Before a boarding lift rises, a wing swings out along one side of its deck to keep the rider in. This part is the wing's outer frame.

Distances are from the wing's upright hinge line, heights from the middle between its hinges.
- Two aluminium hinge arms sit 401 mm above and below the middle. Each has a collar ending 36 mm out, then a shank 18.5 mm across and 40 mm long.
- Two upright rungs of 25 mm tube join the frame's arms at 150 and 340 mm.
- An upright flat bar, which carries two barriers, is welded to the free edge. Its near face lies at 461 mm.
- Worst load: 500 N in any direction on the end of a barrier, 430 mm out of the frame's plane and 510 mm from the hinge line.
- The frame is folded by hand, so it should be light.
- Two needed a year.

One bent tube makes the whole frame, with no welded corners to catch a hand. It is a U of 6061, 802 mm between the arms' centres to meet the hinges. The free edge is centred at 446 mm, so a 30 mm tube's outer face lies at 461 mm, against the barriers' bar.

A 5 mm wall leaves a 20 mm bore, which takes the 18.5 mm shanks. Seen from the hinge collar, the barrier's end lies 474 mm out and 430 mm aside, which is 640 mm away. The worst level push there makes 500 N × 640 mm = 320 N m. If one arm took it all, it would see 320,000 / 2,127 = 150 MPa. Welding would leave hard-tempered tube soft at the hinges, so it is bent in the softer T4 temper, welded and then aged, after which it bears about 170 MPa. Fully annealed tube won't do, as ageing alone doesn't harden it.

The bends have a 90 mm radius. They leave the arms straight to 356 mm, just past the outer rung's edge at 352.5 mm, so both rungs meet straight tube.

Welding on both hinge collars closes the tube's ends, and without a vent hot air would blow through the last weld. So a 4 mm hole, drilled before welding, goes through one wall at the middle of the free edge, on the side toward the hinges, where the barriers' bar doesn't cover it.

The model, in FreeCAD:

```python
"""Back guard, laid flat: x runs down the hinge line from the middle between the hinges, y out to the free edge."""

import math

import FreeCAD as App
import Part
from FreeCAD import Vector

LIFT_Y = -1295
CHANNEL = (35, 56, 8)
LIFT_HIGH = 1003
TREAD_T = 6
TREAD_Z = LIFT_HIGH + CHANNEL[1] / 2
TUBE_D = 30
TUBE_WALL = 5
TUBE_BEND = 90
LOCK_HINGE_T = 14
LOCK_HINGE_NECK = 36
GUARD_TOP, WING_TOP = TREAD_Z + TREAD_T + 1160, TREAD_Z + TREAD_T + 1090
NOSE_PIVOT, END_PIVOT = (30, LIFT_Y, 1118), (1580, -1270, 1200)
WING_FOOT = 125
BARRIER_REACH = 510
BARRIER_POST = (20, 50)
BARRIER_POST_Y = BARRIER_REACH - TUBE_D / 2 - LOCK_HINGE_T - BARRIER_POST[0] / 2
GUARDS = {"Front": (WING_TOP - NOSE_PIVOT[2] - WING_FOOT, 540), "Back": (WING_TOP - END_PIVOT[2] - WING_FOOT, BARRIER_POST_Y - (BARRIER_POST[0] + TUBE_D) / 2),
          "End": (390, GUARD_TOP - END_PIVOT[2])}  # hinge to hinge, and reach


def bent_tube(points, diameter, wall, radius):
    points = [Vector(*p) for p in points]
    edges = []
    start = points[0]
    for before, corner, after in zip(points, points[1:], points[2:]):
        back = (before - corner).normalize()
        ahead = (after - corner).normalize()
        half = back.getAngle(ahead) / 2
        setback = radius / math.tan(half)
        bend_start = corner + back * setback
        bend_middle = corner + (back + ahead).normalize() * (radius / math.sin(half) - radius)
        bend_end = corner + ahead * setback
        edges.append(Part.LineSegment(start, bend_start).toShape())
        edges.append(Part.Arc(bend_start, bend_middle, bend_end).toShape())
        start = bend_end
    edges.append(Part.LineSegment(start, points[-1]).toShape())
    path = Part.Wire(edges)

    direction = points[1] - points[0]
    outside = Part.Wire([Part.makeCircle(diameter / 2, points[0], direction)])
    inside = Part.Wire([Part.makeCircle(diameter / 2 - wall, points[0], direction)])
    return path.makePipeShell([outside], True, False).cut(path.makePipeShell([inside], True, False))


def guard_path(name):
    width, height = GUARDS[name]
    return [(-width / 2, LOCK_HINGE_NECK, 0), (-width / 2, height, 0), (width / 2, height, 0), (width / 2, LOCK_HINGE_NECK, 0)]


name = "Back"

guard = bent_tube(guard_path(name), TUBE_D, TUBE_WALL, TUBE_BEND)
vent = Part.makeCylinder(2, 4 * TUBE_WALL, Vector(0, GUARDS[name][1] - TUBE_D / 2 - 2 * TUBE_WALL, 0), Vector(0, 1, 0))
guard = guard.cut(vent)  # vent for welding, through the wall toward the hinges only

result = guard
Part.show(result)
```
